Thirty-six thin upright panels stand side by side in a transformer radiator. Left free, they would drift from their pitch and hum with the tank. This part ties their edges together along one side.

- Panels repeat every 45 mm. Each shows a folded edge 12 mm deep, of which 8.4 mm is flat. From the outer side of the first edge to that of the last is 1,587 mm.
- All the edges lie in one upright plane; there are 40 mm of free room outside it.
- The part is joined to every panel, without harm to the oil-tight seam behind the folded edge.
- It isn't meant to carry the radiator's weight, but shakes at 100 Hz.
- It stands outdoors.
- Quantity: 6,000 a year.

A plain flat bar does this. S235 of 25 × 6 is stock and welds readily to thin steel. Laid flat on the folded edges, it meets each panel on 8.4 × 25 = 210 mm², so the joint is a lap weld on the fold and stays away from the seam.

It stands out only 6 mm of the 40 available. The free span from one fold to the next is 33 mm, so the bar is stiff between panels.

The length is 1,587 mm: both ends finish flush with the outer folds, and nothing sticks out to catch a sling. The ends are sawn square, and there are no holes, because the bar is welded to every panel. Bare S235 would rust outdoors, so once the bar is welded on, its sawn ends are dressed and it is painted with the whole radiator. Whether the tied panels stay quiet at 100 Hz must be tested on a whole radiator.

The part in CadQuery (millimetres):

```python
"""Long strap."""

import cadquery as cq

PITCH = 45
SHORT_PANELS, TALL_PANELS = 2, 34
LIP = 12
STRAP_W, STRAP_T = 25, 6
PANELS = SHORT_PANELS + TALL_PANELS
PANEL_Y = [i * PITCH for i in range(PANELS)]
LONG_STRAP = PANEL_Y[-1] + LIP

result = cq.Workplane("XY").box(STRAP_T, LONG_STRAP, STRAP_W)
```
